A robot forearm has two side plates, 40 mm apart inside; this is the one on the little finger's side, 12 a year. Positions are (mm from the elbow, mm toward the palm). A disc at 45 takes M3 screws at −19 and 9, 28.5 from the forearm's middle plane. Two servos, with 22.8 × 12.2 cases and M2 screws 27.8 apart, have outputs at (123, −16) and (165, −6), each 5.3 beyond its case's middle. The second stands 6 mm off the plate, on spacers. M3 pillars tie the plates at (57, −21), (57, 9), (109.5, 7), (187, 4.5), (220, −5.5) and (239, −5.5); the last two also hold the palm, whose sheet lies at +1 from 212 onward, with a 2.5 inside bend and flanges that pass 0.1 outside the plates. A circuit board needs (120, 9) and (176, 9). Crank screws at (180.5, −12), (138, −22), (118, −22) and (159, −12) must be reachable. The cover leaves a 41 mm radius. The palm may be pushed with 50 N at 312, square to its sheet or sideways, toward the little finger.

Many holes in one plane and a foot at one end suit a laser-cut, folded sheet. 5052-H32 takes the bend without cracking, and 2 mm gives the servos' M2 screws five turns of thread.

The foot is bent outward, 40 mm wide, so its two screws stay reachable from outside the frame. Each servo has a window with 0.25 mm of room a side: the first drops into it, and the second, on its spacers, only puts its output and crank through. Four 7 mm holes let the cranks in and a key reach their screws.

At the wrist the plate narrows to 9 mm, from −10 to −1. The palm's bend ends at 1 − 2.5 = −1.5, so the plate's edge still reaches 0.5 mm into it. The curve comes in by 0.05 mm there, half of the 0.1 mm between palm and plate, so the edge clears only if it is well deburred. The narrow part is the weakest section. The push square to the palm gives 50 × 104 = 5,200 N mm there, shared by two plates of 2 × 9² / 6 = 27 mm³ each: 96 MPa, about half the yield. Pushed sideways, each plate takes 25 N. The palm and the pillar at 187 keep the plates parallel, so the narrow part bends in an S between 187 and 220: about 25 × 33 / 2 = 413 N mm on 9 × 2² / 6 = 6 mm³, or 69 MPa, and 5,200 / 42 / 18 = 7 MPa more from the pull along the plate. That holds too, as long as the pillar's screws are tight.

The model, in OpenSCAD:

```openscad
// Lower plate.

$fn = 96;
eps = 0.01;

PLATE_T = 2;  // both side plates
TONGUE_END = 41;

// finger servo
SERVO_LENGTH = 22.8;
SERVO_WIDTH = 12.2;
SERVO_PITCH = 27.8;
SERVO_AXIS = 6.1;
HORN_R = 8;

DISC_T = 4;
FRAME_START = TONGUE_END + DISC_T;
FRAME_HALF = 20;
FRAME_END = 246;
FOOT_LOW = -25;
FOOT_HIGH = 15;
FOOT_REACH = 9;
FOOT_R = 4;
FOOT_SCREWS = [[-19, 28.5], [9, 28.5]];
FRAME_EDGE = [[70, -32], [180, -32], [208, -10], [FRAME_END, -10], [FRAME_END, -1],
              [208, -1], [194, 9], [184, 32], [114, 32], [86, 15]];
STANDOFFS = [[57, -21], [57, 9], [109.5, 7], [187, 4.5]];
WRIST_STANDOFFS = [[220, -5.5], [239, -5.5]];
ACCESS_D = 7;
CRANK_OPEN = -136;
HUB_AT = [148, 17];
HUB_HOLES = [[-28, 8], [28, 8]];
PALM_Y = -6;
FINGERS = [  // z, knuckle, servo, flex
    [30, 314, [186, -6], 2],    // index
    [10, 322, [144, -16], 0],   // middle
    [-10, 320, [123, -16], 8],  // ring
    [-30, 310, [165, -6], 0],   // little
];
DRIVE = [9, -130];  // the strip's pin on the proximal phalanx
EAR_HOLE_D = 2;
SCREW_D = 3.4;

start = FRAME_START + 2 * PLATE_T;
case_middle = SERVO_AXIS - SERVO_LENGTH / 2;

function polar(radius, degrees) = radius * [cos(degrees), sin(degrees)];

function arc(centre, radius, from, to, steps = 24) =
    [for (i = [0:steps]) centre + polar(radius, from + (to - from) * i / steps)];

// The point at radius from centre and at reach from other, on the low side.
function meet(centre, radius, other, reach) =
    let (gap = other - centre,
         spread = acos((radius * radius + gap * gap - reach * reach) / (2 * radius * norm(gap))))
    centre + polar(radius, atan2(gap[1], gap[0]) - spread);

// Where the strip's pin on the phalanx is with the knuckle bent by flex.
function drive_pin(finger, flex) = [finger[1], PALM_Y] + polar(DRIVE[0], DRIVE[1] + flex);

function strip_length(finger) =
    norm(drive_pin(finger, 0) - finger[2] - polar(HORN_R, CRANK_OPEN));

function crank_pin(finger) =
    meet(finger[2], HORN_R, drive_pin(finger, finger[3]), strip_length(finger));

module holes(spots, d) {
    for (spot = spots) translate(spot) circle(d = d);
}

module servo_window() {
    translate([case_middle, 0])
        square([SERVO_LENGTH + 0.5, SERVO_WIDTH + 0.5], center = true);
}

module ear_holes() {
    holes([for (end = [-1, 1]) [case_middle + end * SERVO_PITCH / 2, 0]], EAR_HOLE_D);
}

module plate() {
    difference() {
        polygon(concat([[start, FOOT_LOW], [start + PLATE_T, FOOT_LOW]],
                       FRAME_EDGE,
                       [[start + PLATE_T, FOOT_HIGH], [start, FOOT_HIGH]]));
        for (finger = FINGERS) if (finger[0] < 0)
            translate(finger[2]) {
                servo_window();
                ear_holes();
            }
        // each horn goes in here, and its screw through the plate opposite
        holes([for (finger = FINGERS) crank_pin(finger)], ACCESS_D);
        holes(WRIST_STANDOFFS, SCREW_D);
        holes(STANDOFFS, SCREW_D);
        holes([for (hole = HUB_HOLES) HUB_AT - hole], SCREW_D);
    }
}

// The foot, bent outward; the inner radius is one thickness.
module foot() {
    bend = [start, -FRAME_HALF - 2 * PLATE_T];
    bottom = bend[1] - FOOT_REACH;
    difference() {
        intersection() {
            translate([0, FOOT_HIGH + 1, 0])
                rotate([90, 0, 0])
                    linear_extrude(FOOT_HIGH - FOOT_LOW + 2)
                        polygon(concat(
                            [[start + PLATE_T / 2, -FRAME_HALF]],
                            arc(bend, 2 * PLATE_T, 90, 180),
                            [[FRAME_START, bottom - 1], [FRAME_START + PLATE_T, bottom - 1]],
                            arc(bend, PLATE_T, 180, 90),
                            [[start + PLATE_T / 2, -FRAME_HALF - PLATE_T]]));
            translate([FRAME_START - 1, 0, 0])
                rotate([90, 0, 90])
                    linear_extrude(start + PLATE_T - FRAME_START + 2)
                        hull() {
                            for (y = [FOOT_LOW + FOOT_R, FOOT_HIGH - FOOT_R])
                                translate([y, bottom + FOOT_R]) circle(FOOT_R);
                            translate([FOOT_LOW, bend[1]])
                                square([FOOT_HIGH - FOOT_LOW, 2 * PLATE_T + 1]);
                        }
        }
        for (screw = FOOT_SCREWS)
            translate([FRAME_START - eps, screw[0], -screw[1]])
                rotate([0, 90, 0])
                    cylinder(d = SCREW_D, h = PLATE_T + 2 * eps);
    }
}

union() {
    translate([0, 0, -FRAME_HALF - PLATE_T])
        linear_extrude(PLATE_T) plate();
    foot();
}
```
